- Moving platform of a bench shaker that heats and cools. Three cranks swing it round a 3 mm circle; it carries the heat sink, with the sample block above.
- x and y count from the middle of the heat sink, z from the underside of the platform's bearings.
- Bearings, 19 x 6 mm, at (0, -26) and (±39, 26), fitted from below. Above each, a circlip sweeps 14 mm and the shaft ends at z = 8.
- Heat sink: two feet on a face at z = 8, four M4 screws at (±57.5, -32) and (±57.5, 4). Between the feet its fins hang down, and this part must close their 99 mm wide air channel from below.
- Cable clip: M4 at (-40, -51), on top.
- Room: a counterweight turns below z = -1. With the platform mid-orbit, fixed parts stand at y = 42.7, y = -69.7 and x = ±75.
- Load at 1,500 rpm: 53 N sideways, 52 mm above the bearings.
- Yearly need: 3,000.

Everything in this part is shaken, so it should be light yet stiff between the bearings. A full plate of 140 x 96 x 8 mm would weigh 0.29 kg in aluminium. Pocketing it from below to a 3 mm skin removes about 40% of that. A 3 mm rim and two ribs crossing at the front crank stiffen the skin, which stays closed on top, but for the shaft and screw holes, as the floor of the air channel.

Die casting in A380 forms pocket, ribs and bosses in one shot, and 3,000 a year carry the die. The walls have draft, 2° outside and 4.5° in the pocket.

The three seats are bored afterwards in one set-up, because their spacing must match the cranks. Each is 19.04 mm wide and 6 mm deep, under a 2 mm lip that rests on the outer ring. The tilting load can lift the front crank's seat with 53 x 52 / 52 = 53 N. Retaining compound holds this at 53 / (π x 19 x 6) = 0.15 MPa.

The screw bosses keep the full 8 mm for M4 threads.

CAD program (FreeCAD, mm):

```python
"""Carrier."""

import math
import FreeCAD as App
import Part
from FreeCAD import Vector

DRAFT = 2
CRANKS = [(0, -26), (-39, 26), (39, 26)]  # their pins end 1 mm under the sink's fins
BEARING_D = 19
BEARING_W = 6
BEARING_LIP = 16
SEAT_D = BEARING_D + 0.04  # bonded: the rings find their places on the three cranks before the compound sets
CARRIER_CLIP = (-40, -51)
CARRIER_W, CARRIER_ENDS, CARRIER_H, CARRIER_T, CARRIER_R = 140, (-56, 40), 8, 3, 14
SINK_HOLES = [(x, y) for x in (-57.5, 57.5) for y in (-32, 4)]


def drafted(core, radius, height, draft):
    """The core face grown by radius, raised to height and narrowing upwards."""
    low = core.makeOffset2D(radius).Wires[0]
    high = core.makeOffset2D(radius - height * math.tan(math.radians(draft))).Wires[0]
    return Part.makeLoft([low, high.translated(Vector(0, 0, height))], True, True)


def slot(center, outward, radius):
    """A slot with its round end about center, open towards the carrier's rim."""
    side = Vector(-outward.y, outward.x, 0) * radius
    a, b, run = center + side, center - side, outward * 20
    end = Part.Arc(a, center - outward * radius, b).toShape()
    sides = Part.makePolygon([b, b + run, a + run, a])
    return Part.Face(Part.Wire([end] + sides.Edges))


def carrier_casting():
    front, back = CARRIER_ENDS
    core = Part.makePlane(CARRIER_W - 2 * CARRIER_R, back - front - 2 * CARRIER_R,
                          Vector(CARRIER_R - CARRIER_W / 2, front + CARRIER_R, 0))
    casting = drafted(core, CARRIER_R, CARRIER_H, DRAFT)

    # the pockets are drawn smaller by their corner radius, then grown by it
    corner = 2
    area = core.makeOffset2D(CARRIER_R - CARRIER_T - corner)
    boss = Part.Face(Part.Wire(Part.makeCircle(BEARING_D / 2 + 3.5 + corner)))
    boss.rotate(Vector(0, 0, 0), Vector(0, 0, 1), 90)  # keeps the circle's seam out of the pockets
    keep = [boss.translated(Vector(x, y, 0)) for x, y in CRANKS]
    keep += [slot(Vector(x, y, 0), Vector(math.copysign(1, x), 0, 0), 4 + corner) for x, y in SINK_HOLES]
    keep.append(slot(Vector(*CARRIER_CLIP, 0), Vector(0, -1, 0), 4 + corner))
    x, y = CRANKS[0]  # ribs
    rib = CARRIER_T + 2 * corner
    keep.append(Part.makePlane(2 * CARRIER_W, rib, Vector(x - CARRIER_W, y - rib / 2, 0)))
    keep.append(Part.makePlane(rib, 2 * CARRIER_W, Vector(x - rib / 2, y - CARRIER_W, 0)))

    depth = CARRIER_H - CARRIER_T
    pockets = [drafted(face, corner, depth, 4.5) for face in area.cut(keep).Faces]
    casting = casting.cut(pockets)
    floor_edges = [e for e in casting.Edges if abs(e.CenterOfMass.z - depth) < 0.01]
    return casting.makeFillet(1, floor_edges)


holes = []
for x, y in CRANKS:
    holes.append(Part.makeCylinder(SEAT_D / 2, BEARING_W, Vector(x, y, 0)))
    holes.append(Part.makeCylinder(BEARING_LIP / 2, CARRIER_H, Vector(x, y, 0)))
for x, y in SINK_HOLES + [CARRIER_CLIP]:
    holes.append(Part.makeCylinder(2, CARRIER_H, Vector(x, y, 0)))

result = carrier_casting().cut(holes)
Part.show(result)
```
